The drawer-side member of a three-rail slide is screwed to the drawer and rolls on two rows of balls. Datum: its front end (x), centre line (y), the drawer's face (z, toward the cabinet).

- Balls 4.76 mm, at y ±13.78, z 4.54, x 97 to 285. Load 135 N at mid-length; an end ball takes 61 N.
- Shut: a nose 8 mm wide, at z 6.2 to 8.2, stops it at x 1.2 with 150 N.
- Shut: it must grip a rubber bumper centred at x 289, 19.8 mm over its round ends and 7 mm long, at z 2.8 to 11.5, and let go at 7.5 to 30 N.
- Carries a release lever on a 3 mm rivet at (231, 1.2), with a 6.3 mm boss 12.7 mm ahead.
- Carries a height adjuster on a 3 mm rivet at (10, 0). Its 5.4 mm collar swings 18.5° each way on a 7 mm arm.
- Takes 4 mm and 6.3 mm screws; nothing may stand proud of the drawer's face.
- 500,000 a year.

Like any long constant section at this volume, it is roll formed from coil: 1.21 mm S355-class strip, zinc plated. The rail is 24 mm high, and each flange has an outward groove of 2.45 mm radius for the balls.

The front is bent up into a tab 18 mm wide that meets the nose. Flat, its bend would see 150 × 6.6 / 4.39 = 225 MPa, so a V-shaped dent across the corner stiffens it.

At the rear the web is cut away for 6 mm and leaves two prongs. Their tips are pinched into nubs 18.2 mm apart, which squeeze the bumper by 0.8 mm a side in passing and rest behind its widest point. The prongs lean in by 0.2 mm, which helps them find the balls when the drawer is put back.

An oval hole of 6.2 × 10 mm lets the adjuster's collar move 2.2 mm up and down, and its ends stop it. Both rivet holes are countersunk on the drawer's face, so that the tails lie flush.

The part in CadQuery (millimetres):

```python
"""Inner rail. Drawer member: the tab in front takes the middle rail home, the pinched fork behind grips the bumper."""

from math import cos, hypot, radians, sin
import cadquery as cq

SIDE_SPACE = 12.7
RACE_R = 2.45
SCREW, SYSTEM, SLOT = 4.5, 6.4, 9.5  # holes for 4 mm wood screws and 6.3 mm system screws, heads to 8 x 2.5; length of a slot
T, R = 1.21, 1  # the rails' strip, in the first stock gauge over 1 mm, and its inside bend radius
CORNER = R + T
SINK_D = 5.8
RIVET_HOLE = 3.1
SINK_H = 0.7
INNER_L, INNER_H = 291, 24
GROOVE_IN, GROOVE_OUT = 30, 20  # the raceway's arc before and after its floor
INNER_LEG = 1.25  # straight edge for the rolls to bear on
FRONT_W, FRONT_H, FLANGE_X = 18, 10.2, 2.5  # front tab, and where the flanges begin
DART_LEG, DART_R, DART_SIZE = 3.8, 0.6, 6  # stiffening dent across the tab's bend
FORK_L, FORK_W, FORK_R, PINCH_W, PINCH_L = 6, 18.6, 2, 18.2, 0.8
RUN_OUT = 0.2  # the fork's prongs lean in, to find the balls when the drawer is put back
PIVOT_X = 10
OVAL_X = 16.8
OVAL_W = 6.2
OVAL_L = 10
LEVER_X, LEVER_Y, BOSS_PITCH = 231, 1.2, 12.7
RIVET_SEATS = [(PIVOT_X, 0), (LEVER_X, LEVER_Y)]
INNER_HOLES = [(OVAL_X, 0, OVAL_W, OVAL_L), (79.5, 0, SYSTEM, SLOT), (LEVER_X - BOSS_PITCH, LEVER_Y, SYSTEM, SYSTEM),
               *[(x, 0, SCREW, SCREW) for x in (24.5, 40, 117.5)],
               *[(x, 0, SCREW, SLOT) for x in (33, 126, 271.5)],
               *[(x, 0, SLOT, SCREW) for x in (91.5, 260.5)],
               *[(x, y, RIVET_HOLE, RIVET_HOLE) for x, y in RIVET_SEATS]]
INNER_DEPTH = SIDE_SPACE - CORNER - (CORNER + RACE_R) * sin(radians(GROOVE_IN))


def polar(centre, r, angle):
    return centre[0] + r * cos(radians(angle)), centre[1] + r * sin(radians(angle))


def section(x):
    """Outline of the strip at x, from the middle of the web to the edge of one flange."""
    bend = (INNER_H / 2 - CORNER, CORNER)
    race = polar(bend, CORNER + RACE_R, GROOVE_IN)
    outer = polar(race, RACE_R, 180 - GROOVE_OUT)
    inner = polar(race, RACE_R + T, 180 - GROOVE_OUT)
    return (
        cq.Workplane("YZ", origin=(x, 0, 0))
        .lineTo(bend[0], 0)
        .threePointArc(polar(bend, CORNER, (GROOVE_IN - 90) / 2), polar(bend, CORNER, GROOVE_IN))
        .threePointArc(polar(race, RACE_R, 180 + (GROOVE_IN - GROOVE_OUT) / 2), outer)
        .lineTo(*polar(outer, INNER_LEG, 90 - GROOVE_OUT))
        .lineTo(*polar(inner, INNER_LEG, 90 - GROOVE_OUT))
        .lineTo(*inner)
        .threePointArc(polar(race, RACE_R + T, 180 + (GROOVE_IN - GROOVE_OUT) / 2), polar(bend, R, GROOVE_IN))
        .threePointArc(polar(bend, R, (GROOVE_IN - 90) / 2), (bend[0], T))
        .lineTo(0, T)
        .close()
    )


def dart(grow):
    """The V that dents the front tab's corner, grown all round."""
    axis = DART_LEG / 2 - DART_R * sin(radians(45)) - (DART_SIZE / 2 - DART_R)
    size = DART_SIZE + 2 * grow
    vee = cq.Sketch().rect(size, size, angle=45).vertices().fillet(DART_R + grow)
    return (
        cq.Workplane(cq.Plane((axis, 0, axis), (0, 1, 0), (1, 0, -1)))
        .workplane(offset=-DART_SIZE)
        .placeSketch(vee)
        .extrude(2 * DART_SIZE)
    )


# the rib that the dent raises inside the bend
rib = (
    cq.Workplane(origin=(T, 0, T))
    .box(FRONT_H, FRONT_W, FRONT_H, centered=(False, True, False))
    .edges("|Y").fillet(R)
    .intersect(dart(T))
)

# front tab
tab = (
    cq.Workplane("XZ", origin=(0, FRONT_W / 2, 0))
    .moveTo(FLANGE_X, 0)
    .lineTo(CORNER, 0)
    .threePointArc(polar((CORNER, CORNER), CORNER, 225), (0, CORNER))
    .lineTo(0, FRONT_H)
    .lineTo(T, FRONT_H)
    .lineTo(T, CORNER)
    .threePointArc(polar((CORNER, CORNER), R, 225), (CORNER, T))
    .lineTo(FLANGE_X, T)
    .close()
    .extrude(FRONT_W)
    .edges("|X and >Z").fillet(R)
)

# web and flanges
channel = section(FLANGE_X).extrude(INNER_L - FORK_L - FLANGE_X).mirror("XZ", union=True)
rail = tab.union(rib).union(channel).cut(dart(0))

# fork
lean = cq.Vector(FORK_L, -RUN_OUT, 0).normalized().multiply(FORK_L)
prong_end = cq.Face.makeFromWires(section(INNER_L - FORK_L).val())
prong = cq.Workplane(obj=cq.Solid.extrudeLinear(prong_end, lean))
rail = rail.union(prong).union(prong.mirror("XZ"))

blank = (
    cq.Workplane()
    .box(2 * INNER_L, INNER_H + 0.2, SIDE_SPACE, centered=(True, True, False))
    .edges("|Z").fillet(FORK_R)
)
mouth = (
    cq.Workplane(origin=(INNER_L, 0, 0))
    .box(2 * FORK_L, FORK_W, SIDE_SPACE, centered=(True, True, False))
    .edges("|Z").fillet(FORK_R)
)
rail = rail.intersect(blank).cut(mouth)

# the raceways' pinched ends, as nubs
tip = (INNER_L - T / 2, (PINCH_W + T) / 2)
nub = (
    cq.Workplane(origin=(tip[0] - PINCH_L / 2, tip[1] + PINCH_L / 2, SIDE_SPACE - INNER_DEPTH - T))
    .slot2D(hypot(PINCH_L, PINCH_L) + T, T, 135)
    .extrude(2 * T)
)
rail = rail.union(nub).union(nub.mirror("XZ"))

# round holes and slots through the web
for x, y, along, across in INNER_HOLES:
    hole = cq.Workplane(origin=(x, y, 0))
    if along == across:
        hole = hole.circle(along / 2)
    else:
        hole = hole.slot2D(max(along, across), min(along, across), 90 if across > along else 0)
    rail = rail.cut(hole.extrude(SIDE_SPACE))

for x, y in RIVET_SEATS:
    rail = rail.cut(cq.Workplane(obj=cq.Solid.makeCone(SINK_D / 2, RIVET_HOLE / 2, SINK_H, cq.Vector(x, y, 0))))

result = rail
```
